Please close off the belt drive on the side of a robot's wrist fork, so that no finger or cable gets into it. Take the tilt axis as datum, with X toward the tool, and heights from the fork's flat side.

The fork's side is rounded at 70.3 mm radius about the datum and at 52.3 mm about X −161, with straight tangents between. The cover should run flush with it, within 0.5 mm. Two toothed pulleys, up to 55 mm across, sit at X 0 and X −150 and reach 30.5 mm high with their belt. The motor's plate, 114 by 64 mm and 5 mm thick, is centred on X −150 and shifts 2 mm either way for tension; its rear 25 mm taper from 40 to 14 mm wide. M4 threads are at X −194, ±30; X −70, ±53; and X 45, ±45.

It comes off for belt changes. It sees light knocks only, in a factory hall. Volume: 40 a year.

What matters is clearance over a moving belt without a bulky wrist. The pulleys reach 30.5 mm, so the cover is 36 mm deep with a 3 mm roof: 2.5 mm remain above them.

Its outline follows the fork's side within 0.2 mm, so there is no ledge to catch a sleeve. The walls are 3 mm. The outer top edge is rounded at 14 mm and the inner one at 11 mm, which keeps the wall even round the corner and leaves nothing for a cable to catch on.

Six 12 mm columns stand inside the rim, clear of the plate through its 2 mm of travel. Each has an 8 mm well down to a 4 mm seat, so the M4 heads lie sunk and clamp against the fork, not against the roof.

It is printed in PA12 powder. At 40 a year a mould would cost more than all the covers, and the open side lets loose powder out.

CAD program (CadQuery, mm):

```python
"""Belt cover. The tilt axis stands at X = 650 here, and the fork's flat side is Z = 0."""

import math
import cadquery as cq

FOREARM = 650
CLEAR = {3: 3.4, 4: 4.5, 5: 5.5, 6: 6.6, 8: 9, 10: 11, 12: 13.5, 16: 17.5}  # ISO 273, medium
FORK = dict(nose=72, tail=54, tail_x=489)
FORK_COVER_SCREWS = [(456, -30), (456, 30), (580, -53), (580, 53), (FOREARM + 45, -45), (FOREARM + 45, 45)]


def rod(d, start, end, at):
    return cq.Workplane("XY").workplane(offset=start).pushPoints(at).circle(d / 2).extrude(end - start)


def wrap(first, r1, second, r2):
    """The outline round two circles on the first axis, as a belt runs."""
    s = (r1 - r2) / (second - first)
    c = math.sqrt(1 - s * s)
    a, b = (first + r1 * s, r1 * c), (second + r2 * s, r2 * c)
    return (
        cq.Workplane("XY")
        .moveTo(*a)
        .threePointArc((first - r1, 0), (a[0], -a[1]))
        .lineTo(b[0], -b[1])
        .threePointArc((second + r2, 0), b)
        .close()
    )


def cheek(inset=0):
    return wrap(FORK["tail_x"], FORK["tail"] - inset, FOREARM, FORK["nose"] - inset)


COVER_WALL, COVER_SEAT = 3, 4


def fork_cover(depth):
    room = (
        cheek(1.5 + COVER_WALL)
        .extrude(depth - COVER_WALL)
        .faces(">Z")
        .edges()
        .fillet(11)
        .cut(rod(12, 0, depth, FORK_COVER_SCREWS))
    )
    return (
        cheek(1.5)
        .extrude(depth)
        .faces(">Z")
        .edges()
        .fillet(14)
        .cut(room)
        .cut(rod(8, COVER_SEAT, depth, FORK_COVER_SCREWS))
        .cut(rod(CLEAR[4], 0, depth, FORK_COVER_SCREWS))
    )


result = fork_cover(36)
```
